- The hub of an excavator-like arm's elbow. It is fixed in the dipper and swings on a pin held by the boom's fork.
- All positions are from the arm's middle plane.
- Dipper sides: 12 mm plates, outer faces at ±120 mm, holes 140.2 mm.
- Fork: inner faces at ±133 mm, with a 2 mm shim on each. Total end play wanted: 1 mm.
- Pin: 80 mm. To be fitted in each end: a bronze bush 80/90 x 90 mm, a dust seal 90 mm outside and 5 mm wide, and a thrust washer 115.7 mm outside and 4 mm thick.
- Loads: 380 kN across the pin, and a rocking couple of 42 kNm when the arm sweeps rock sideways.
- Stone dust; greased through the pin's middle.
- One per arm, 40 a year.

The rocking couple decides the layout: the two bushes must sit as far apart as the fork allows. The boss is 258 mm long, and its bushes start 8 mm inside the ends, so their middles are 152 mm apart. The couple then gives 42 / 0.152 = 276 kN on each, or 38 MPa. The straight load gives 26 MPa.

It is turned from S355, so that it can be welded into the dipper's sides. The outside is 140 mm. A plain 90 mm bore runs right through, which leaves a 25 mm wall and a 62 mm space between the bushes for grease. The welds lie right over the bushes and can draw a finished bore in by a tenth or two, while a 90 H7 bore has a tolerance of only 0.035 mm. So the boss is turned with a plain 86 mm bore and no recesses, which leaves 2 mm a side for finishing. Once it is welded in, the dipper goes on the boring mill: the bore is finished to 90 H7 right through in one setting, so that both bushes lie in line, and its chamfers and the recesses are cut. The program shows the boss in this finished state.

Each end has a recess of 116 mm, 2.5 mm deep, for the thrust washer. The washer stands out 1.5 mm, which leaves 0.5 mm to the shim on each side, the 1 mm asked for. The seal fits behind it in front of the bush. Chamfers of 1 mm lead the bushes in.

The part in build123d (millimetres):

```python
"""Elbow boss, along Z from one of its ends; the arm's middle plane is at Z = 129.

It is drawn as finished in the dipper. For welding it is turned with a plain bore of 86, and without the recesses.
"""

from build123d import *

LEAD_IN = 1
CHEEK_IN = 170
BOOM_W = 300
BOOM_SIDE_T = 15
BIG_PIN = 80
SMALL_PIN = 70
BUSH_WALL = 5
BOSS_D = {BIG_PIN: 140, SMALL_PIN: 120}
SHIM_GAP = 2
SHIM_SINK = 2.5
SHIM_RIM = 18
FORK_PROUD, FORK_SHIM_T = 2, 2  # a fork's bosses are welded against a spacer on a mandrel; shims are picked at assembly to leave 1 of end play
FORK_IN = BOOM_W / 2 - BOOM_SIDE_T
FOOT_FACE, ELBOW_FACE = (inside - FORK_PROUD - FORK_SHIM_T for inside in (CHEEK_IN, FORK_IN))
UP, DOWN = (Align.CENTER, Align.CENTER, Align.MIN), (Align.CENTER, Align.CENTER, Align.MAX)


def aim(point, direction):
    return Location(Plane(origin=point, z_dir=direction))


def drill(point, out, diameter, depth):
    """A flat-bottomed hole into the face that looks along out."""
    with Locations(aim(point, out)):
        Cylinder(diameter / 2, depth, align=DOWN, mode=Mode.SUBTRACT)


pin = BIG_PIN
length = 2 * (ELBOW_FACE - SHIM_GAP)
recesses = 2

with BuildPart() as boss:
    Cylinder(BOSS_D[pin] / 2, length, align=UP)
    Hole(pin / 2 + BUSH_WALL)  # H7, bored after welding
    for z, out in ((length, 1), (0, -1))[:recesses]:
        drill((0, 0, z), (0, 0, out), pin + 2 * SHIM_RIM, SHIM_SINK)
    rims = boss.edges().filter_by(GeomType.CIRCLE).group_by(SortBy.RADIUS)
    chamfer(rims[0] + rims[-1], LEAD_IN)

result = boss.part
```
